On top of the drone's nose a small antenna spins inside a plastic dome. We need the base that carries both.

Datum is the dome's rim, on the spin axis, with z up; sizes in mm. The nose's flat top lies at z −24. It is 2.2 thick, with four 4.5 holes on a 48 radius at 45° and every 90° on, and a 40 cable hole in the middle. The dome is 120 outside and 116 inside at its rim, narrowing slightly upward, with 3.4 holes at z 6, at 30° and 150°. The scan motor is 36 across and stands on z 0. It has M3 threads at y ±11, and its cable leaves downward on the axis.

The motor turns at 900 rpm and gives off up to 12 W under the closed dome. Rain and spray must stay out. One per aircraft: 20,000 a year.

Up to 12 W is released under a closed plastic dome, so the base must lead heat away. Aluminium does that and also holds small threads, and at 20,000 a year die-cast A380 gives the whole shape in one shot.

The motor stands on a 2 mm floor, with a 10 mm hole for its cable. Outside the floor, a ring rises 11 mm into the dome. It centres the dome and gives its two M3 screws about 3.6 mm of metal. The dome's rim rests on a ledge round this ring.

Below the ledge a 2 mm skirt reaches the nose, flaring from 121 to 122 mm. Most water from the dome therefore runs down the outside, but dry joints would let some in: the ledge stands 0.4 mm proud of the dome and catches water at the rim, and the skirt's foot stands on the nose round the open 40 mm cable hole. So an unbroken 2 mm bead of neutral-cure silicone, which doesn't corrode aluminium, is laid on the ledge before the dome is pushed down, and another under the skirt's foot before the base is screwed to the nose. What the dome squeezes out is wiped to a slope over the ledge, so that no water stands there. The threads of the two dome screws run right through the ring, so each screw gets a dab under its head. To take the dome off, the bead is cut with a thin blade, and a new one is laid afterwards. Four 8 mm posts inside the skirt take M4 screws from below. Their threads are blind, so they open no path to the electronics. Paint protects the outside.

The model, in build123d:

```python
"""Radar base."""

import math
from collections import namedtuple
from build123d import *

CUT = Mode.SUBTRACT
UP = (0, 0, 1)
PITCH = {3: 0.5, 4: 0.7, 5: 0.8, 6: 1, 8: 1.25, 10: 1.5, 12: 1}
Bore = namedtuple("Bore", "at along d depth kind", defaults=["drill"])  # kind: drill, ream, tap (through) or blind (tapped)


def polar(r, angle):
    return r * math.cos(math.radians(angle)), r * math.sin(math.radians(angle))


def circle_of(r, count, first=0):
    return [polar(r, first + k * 360 / count) for k in range(count)]


def tan(angle):
    return math.tan(math.radians(angle))


def box(x0, x1, y0, y1):
    return [(x0, y0), (x1, y0), (x1, y1), (x0, y1)]


PLINTH_TOP = 570
RADOME_Z = 594
RADAR_R = 60
RADAR_SCREWS, SCAN_SCREWS = circle_of(48, 4, 45), [(0, -11), (0, 11)]
RADOME_SEATS = [Rot(0, 0, a) * Pos(RADAR_R - 0.2, 0, 6) * Rot(0, 88.2, 0) for a in (30, 150)]


def moved_in(points, by):
    """The outline with its sides moved inward; side k ends at corner k."""
    count = len(points)
    by = by if isinstance(by, list) else [by] * count
    corners = [Vector(p[0], p[1]) for p in points]
    hand = math.copysign(1, sum(corners[k - 1].cross(corners[k]).Z for k in range(count)))
    normals = [Vector(0, 0, hand).cross(corners[k] - corners[k - 1]).normalized() for k in range(count)]
    moved = []
    for k, corner in enumerate(corners):
        a, b, da, db = normals[k], normals[(k + 1) % count], by[k], by[(k + 1) % count]
        turn = a.cross(b).Z
        moved.append((corner.X + (da * b.Y - db * a.Y) / turn, corner.Y + (db * a.X - da * b.X) / turn, turn * hand > 0))
    return moved


def outline(points, r=0, z=0, inset=0, on=Location()):
    """A sketch through corners (x, y) or (x, y, radius), drawn in by inset."""
    moved, path, edges = moved_in(points, inset), [], []
    corners = [Vector(x, y, z) for x, y, _ in moved]
    for k, corner in enumerate(corners):
        radius = points[k][2] if len(points[k]) > 2 else r
        if not radius:
            path.append([corner])
            continue
        radius = max(radius - (inset if moved[k][2] else -inset), 0.3)
        a, b = (corners[k - 1] - corner).normalized(), (corners[(k + 1) % len(corners)] - corner).normalized()
        half = math.radians(a.get_angle(b)) / 2
        path.append([corner + a * (radius / math.tan(half)), corner + (a + b).normalized() * (radius / math.sin(half) - radius), corner + b * (radius / math.tan(half))])
    for k, corner in enumerate(path):
        edges.append(Edge.make_line(path[k - 1][-1], corner[0]))
        if len(corner) > 1:
            edges.append(Edge.make_three_point_arc(*corner))
    return on * Face(Wire(edges))


def pad(points, z0, z1, r=0, draft=0, inset=0, on=Location(), mode=Mode.ADD):
    """An extrusion from z0 to z1 that narrows by its draft."""
    sketch = outline(points, r, z0, inset, on)
    if draft:
        return loft([sketch, outline(points, r, z1, inset + abs(z1 - z0) * tan(draft), on)], ruled=True, mode=mode)
    return extrude(sketch, abs(z1 - z0), dir=Plane(on).z_dir * (z1 - z0), mode=mode)


def spun(profile, on=Location(), mode=Mode.ADD):
    """A revolve of corners (radius, height) about z."""
    return revolve(outline(profile, on=on * Rot(90, 0, 0)), Axis(on.position, Plane(on).z_dir), mode=mode)


def posts(spots, d, z0, z1, draft=0, on=Location(), mode=Mode.ADD):
    """Round bosses or holes from z0 to z1 that narrow by their draft."""
    height = abs(z1 - z0)
    bases = [Plane((x, y, z0), z_dir=(0, 0, z1 - z0)) for x, y in spots]
    add([on * (Solid.make_cone(d / 2, d / 2 - height * tan(draft), height, p) if draft else Solid.make_cylinder(d / 2, height, p)) for p in bases], mode=mode)


def gate_land(r, z0, z1, width, turn=0):
    """A flat on a round casting, where its gate is trimmed"""
    pad(box(r - 1.6, r + 0.1, -width / 2, width / 2), z0, z1, draft=0.6, on=Rot(0, 0, turn))


def tap_drill_depth(hole):
    return hole.depth + 2 * PITCH[hole.d]


def drilled(holes):
    """Machined holes; a blind thread ends in its tap drill's point."""
    tools = []
    for hole in holes:
        r, profile = hole.d / 2, [(0, hole.depth)]
        if hole.kind == "blind":
            core, deep = r - PITCH[hole.d] / 2, tap_drill_depth(hole)
            profile = [(core, hole.depth), (core, deep), (0, deep + 0.6 * core)]
        face = outline([(0, -1), (r, -1), (r, hole.depth), *profile], on=Plane(hole.at, z_dir=hole.along).location * Rot(90, 0, 0))
        tools.append(Solid.revolve(face, 360, Axis(hole.at, hole.along)))
    add(tools, mode=CUT)


def spot(frame, x=0, y=0, z=0):
    return tuple((frame * Pos(x, y, z)).position)


def heading(frame, x=0, y=0, z=0):
    return tuple((frame * Pos(x, y, z)).position - frame.position)


def into(seat, d, depth, kind="drill"):
    """The hole under a screw's seat."""
    return Bore(spot(seat), heading(seat, z=-1), d, depth, kind)


RADAR_FOOT = PLINTH_TOP - RADOME_Z
RADAR_BASE_HOLES = [*(Bore((*p, RADAR_FOOT), UP, 4, 9, "blind") for p in RADAR_SCREWS), *(into(seat * Pos(0, 0, -2.1), 3, 6, "tap") for seat in RADOME_SEATS)]
machined = True

r = RADAR_R
# Fitted with silicone: a bead on the ledge under the dome's rim, one under the skirt's foot, and a dab under each dome screw's head
with BuildPart() as base:
    spun([(5, 0), (r - 6.4, 0, 1), (r - 5.9, 11), (r - 2.7, 11), (r - 2.35, 0), (r + 0.4, 0), (r + 1.2, RADAR_FOOT), (r - 0.8, RADAR_FOOT), (r - 1.8, -2, 1), (5.1, -2)])
    gate_land(r + 1.2, RADAR_FOOT, RADAR_FOOT + 3, 16, 90)
    posts(RADAR_SCREWS, 8, RADAR_FOOT, -1, -1.5)
    posts(SCAN_SCREWS, 3.4, 0, -2, -3, mode=CUT)
    if machined:
        drilled(RADAR_BASE_HOLES)

result = base.part
```
